Between a robot's elbow and its wrist we need the forearm's outer member. It rolls with the wrist and carries its load. Datum: the front face of the driving hub, x towards the wrist.

- Hub flange: 101.96 mm diameter, x −10 to 0, six M6 screws on 90 mm from behind, two of them on the z axis.
- Fixed sleeve with a seal: 100 mm diameter, x −78 to −18, behind it a larger fixed flange. Shield the seal from overspray without touching.
- Wrist: back face at x 131, 114 mm diameter, 81.96 mm pilot 4 mm long, four M6 at y ±14, z ±46. Its gear recess reaches 53.5 mm from the axis and must be closed.
- A pressed-in disc, 82.06 mm and 10 mm thick at the rim, stands against a shoulder at x 116.

Bending up to an estimated 340 N·m; roll torque peaks at 56 N·m. Keep it light. 400 a year.

Everything here is round and concentric, so the part is turned from 6061-T6 tube, then tapped at both ends.

A 102 mm bore pilots on the hub flange and runs on backwards as a skirt over the fixed sleeve. It clears the sleeve by 1 mm all round and stops 2 mm short of the fixed flange. The skirt is only 3.5 mm thick, as it carries no load.

Ahead of the hub the bore drops to 79 mm inside a 109 mm outside. That 15 mm wall holds the six M6 threads, 17 mm deep.

At the wrist an 82 mm bore, 15 mm deep, takes both the disc and the wrist's pilot. The outside narrows to 105 mm and then flares to 114 mm. The flared end face, less its 0.5 mm chamfer, covers the 53.5 mm recess with 3 mm to spare for sealant.

At the 105 mm waist the section modulus is about 77,000 mm³, so 340 N·m gives 4.4 MPa. 6061-T6 yields at about 275 MPa, so the thick wall is needed only round the threads. Run on between them, it would bring the tube to 1.8 kg. From x 25 to x 95 the bore is therefore opened to 95 mm. That saves 0.4 kg, so the tube weighs 1.4 kg, and the 7 mm wall left there sees 6.3 MPa. A thinner wall would also carry the load, but 7 mm stays round in the chuck.

The model, in OpenSCAD:

```openscad
// Forearm tube.
//
// z is the brief's x, with the hub's front face at z = 344; x and y are the brief's y and z.

$fn = 96;
eps = 0.01;

PITCH = 1;  // M6

NECK_FLANGE = 266;
SKIRT_BORE = 102;
HUB_FLANGE = 344;
PLATE_SEAT = 82;
BROKEN = 0.5;  // chamfer on the sharp outside corners

function arc(x, y, r, start, end, steps = 24) =
    [for (k = [0:steps]) let (a = start + (end - start) * k / steps) [x + r * cos(a), y + r * sin(a)]];

TUBE_PROFILE = concat(
    [
        [SKIRT_BORE / 2, NECK_FLANGE + 2 + BROKEN], [SKIRT_BORE / 2 + BROKEN, NECK_FLANGE + 2],
        [54.5 - BROKEN, NECK_FLANGE + 2], [54.5, NECK_FLANGE + 2 + BROKEN],
        [54.5, 442], [52.5, 450], [57, 468],
        [57, 475 - BROKEN], [57 - BROKEN, 475],
        [PLATE_SEAT / 2 + BROKEN, 475], [PLATE_SEAT / 2, 475 - BROKEN],
        [PLATE_SEAT / 2, 460],
        [39.5 + BROKEN, 460], [39.5, 460 - BROKEN],
        [39.5, 439 + BROKEN], [39.5 + BROKEN, 439]
    ],
    // between the threaded ends the bore opens to 95 mm, to save weight
    arc(47.5 - 3, 439 - 3, 3, 90, 0),
    arc(47.5 - 3, 369 + 3, 3, 0, -90),
    [
        [39.5 + BROKEN, 369], [39.5, 369 - BROKEN],
        [39.5, HUB_FLANGE + BROKEN], [39.5 + BROKEN, HUB_FLANGE],
        [SKIRT_BORE / 2, HUB_FLANGE]
    ]
);

HUB_THREAD = 17;
WRIST_THREAD = 14;

// Blind thread going up from z = 0, with the core hole 2.5 pitches deeper.
module tapped(m, depth) {
    translate([0, 0, -eps]) {
        cylinder(d = m, h = depth + eps);
        cylinder(d = m - PITCH, h = depth + 2.5 * PITCH + eps);
    }
}

difference() {
    rotate_extrude($fn = 240) polygon(TUBE_PROFILE);

    // hub screws
    for (k = [0:5])
        rotate([0, 0, 30 + 60 * k])
            translate([90 / 2, 0, HUB_FLANGE])
                tapped(6, HUB_THREAD);

    // wrist screws
    for (x = [-14, 14], y = [-46, 46])
        translate([x, y, 475])
            mirror([0, 0, 1])
                tapped(6, WRIST_THREAD);
}
```
